- Ties the top of a compressor's belt guard to its cylinder; one each, 3,000 a year.
- Datum: the cylinder flange's upright front face, at the height of two M6 tapped holes 28 mm apart.
- The flange ends 9 mm above the holes. Over it stands the cylinder head, 6 mm behind the face, which must come off without undoing this part.
- The guard's top rail is 1.52 mm sheet, its upper face 25.1 mm above the holes. An M6 nut is pressed into it 37 mm in front of the face.
- A person may lean on the rail with 300 N, towards or away from the cylinder.
- Guard and pump are welded and cast, so their distance varies by a millimetre or two.
- The pump shakes at 15 Hz.

An angle does this with one bend. I cut it from 4.76 mm mild steel by laser, fold it and paint it all over. Every hole is a clearance hole, so nothing needs masking.

The upright leg lies on the flange's face and passes 6 mm in front of the head, which can therefore be lifted off with the stay in place. The other leg runs forward and rests on the rail.

The stay is 46 mm wide. The two 8 mm screw holes leave 30 mm, the weakest section: 300 x 25.1 / (30 x 4.76² / 6) = 66 MPa, against a yield of 235. That margin is for the shaking.

Over the rail's nut there is a slot, 12 x 8 mm, lying fore and aft. It gives the M6 screw 3 mm either way, and the 8 mm holes give 1 mm in height and sideways.

The part in CadQuery (millimetres):

```python
"""Guard stay. From the cylinder's top flange onto the guard's top rail."""

import cadquery as cq

DECK_Z = 565
SHAFT_H = 120
SHAFT_Z = DECK_Z + SHAFT_H
THROW = 38
ROD_L = 160
CROWN = 34
TOP_GAP = 0.9
CASE_TOP = 92
THIN_GASKET = 0.5
CYLINDER_Z = CASE_TOP + THIN_GASKET
CYLINDER_H = THROW + ROD_L + CROWN + TOP_GAP - CYLINDER_Z
TOP_T = 18
GUARD_H = 472
GUARD_Z = 462
GUARD_HOLE = 8
STAY_T = 4.76
STAY_R = 5
STAY_W = 46
STAY_Y = -108
STAY_SCREW_Y = -145
STAY_HOLES = [(-14, 0), (14, 0)]
STAY_Z = CYLINDER_H - TOP_T / 2

rise = GUARD_Z + GUARD_H - SHAFT_Z - CYLINDER_Z - STAY_Z
screw_y = STAY_SCREW_Y - STAY_Y
outer_r = STAY_R + STAY_T

stay = (
    cq.Workplane("YZ")
    .moveTo(0, -10)
    .lineTo(0, rise - STAY_R)
    .tangentArcPoint((-outer_r, outer_r))
    .lineTo(screw_y - 13, rise + STAY_T)
    .lineTo(screw_y - 13, rise)
    .lineTo(-outer_r, rise)
    .tangentArcPoint((STAY_R, -STAY_R))
    .lineTo(-STAY_T, -10)
    .close()
    .extrude(STAY_W / 2, both=True)
)
holes = (
    cq.Workplane("XZ")
    .pushPoints(STAY_HOLES)
    .circle(GUARD_HOLE / 2)
    .extrude(1.5 * STAY_T, both=True)
)
slot = (
    cq.Workplane("XY", origin=(0, screw_y, rise))
    .slot2D(GUARD_HOLE + 4, GUARD_HOLE, 90)
    .extrude(STAY_T)
)

result = stay.cut(holes).cut(slot)
```
